- Receives the sliding bolt of a dog crate's door and holds it against an outward push.
- Datum: the outer face of a vertical 3.5 mm post on the wall, at the post's axis and at bolt height.
- The next upright, 2.2 mm thick, stands 30.5 mm further from the door. Its outer face lies 1.3 mm deeper.
- The bolt is 4 mm thick and slides horizontally. Its axis passes 5 mm outside the datum, closing on the wall by about 3 degrees.
- Shot, its tip is 13 mm past the post's axis. Drawn, it stops 17 mm short of it, and the door must then swing freely.
- The door may sag by up to 4 mm.
- Worst load: 100 N outward, if one bolt takes the whole push.
- Damp, with urine; 100,000 a year.

The bolt needs a bar across its outer side and room above and below, so the keeper is a wire hairpin whose closed head is bent out from the wall. The head's bar stands 9.5 mm out from the legs, which leaves the bolt about 2 mm. The legs are 15 mm apart and leave 4.25 mm above and below for the door's sag.

In 2.5 mm steel wire, 100 N at the middle of the bar gives at most 100 x 15 / 4 = 375 N·mm, or 245 MPa against a yield of 355. The head stands only 4.5 mm in front of the post, so each leg sees 50 x 4.5 = 225 N·mm, or 147 MPa.

The legs run on 3 mm past the next upright's axis and are welded to both wires. Two anchor points stop the head from tipping. It is bent on a wire bender, with bends of 3.5 mm centre-line radius, and plated with the wall.

CAD program (CadQuery, mm):

```python
"""Keeper. Its head stands out from the wall beside the post, and takes the bolt.

The origin lies at bolt height, midway between the legs and in line with the head's bar: 4.5 mm from the
post's axis toward the door, and 1.1 mm outside the post's outer face. X points into the wall, Y along the
legs, away from the door. On the crate the legs slant 2.4 degrees into the wall, to lie on both wires.
"""

import cadquery as cq

HOOK_D = 2.5
TIP, CHAMFER = 1.5, 0.3  # the legs run twice TIP past the next upright's axis, and their ends are chamfered
HOOK_BEND = 3.5
PITCH = 30.5
HAIRPIN_W = 15
KEEPER_H = 9.5
OVERHANG = 4.5

half = [(0, OVERHANG + PITCH + 2 * TIP), (0, 0), (-KEEPER_H, 0)]
points = [(*p, HAIRPIN_W / 2) for p in half] + [(*p, -HAIRPIN_W / 2) for p in half[::-1]]

path = cq.Wire.makePolygon([cq.Vector(*p) for p in points]).fillet(HOOK_BEND)

result = (
    cq.Workplane("XZ", origin=points[0])
    .circle(HOOK_D / 2)
    .sweep(path)
    .faces("%PLANE")
    .edges()
    .chamfer(CHAMFER)
)
```
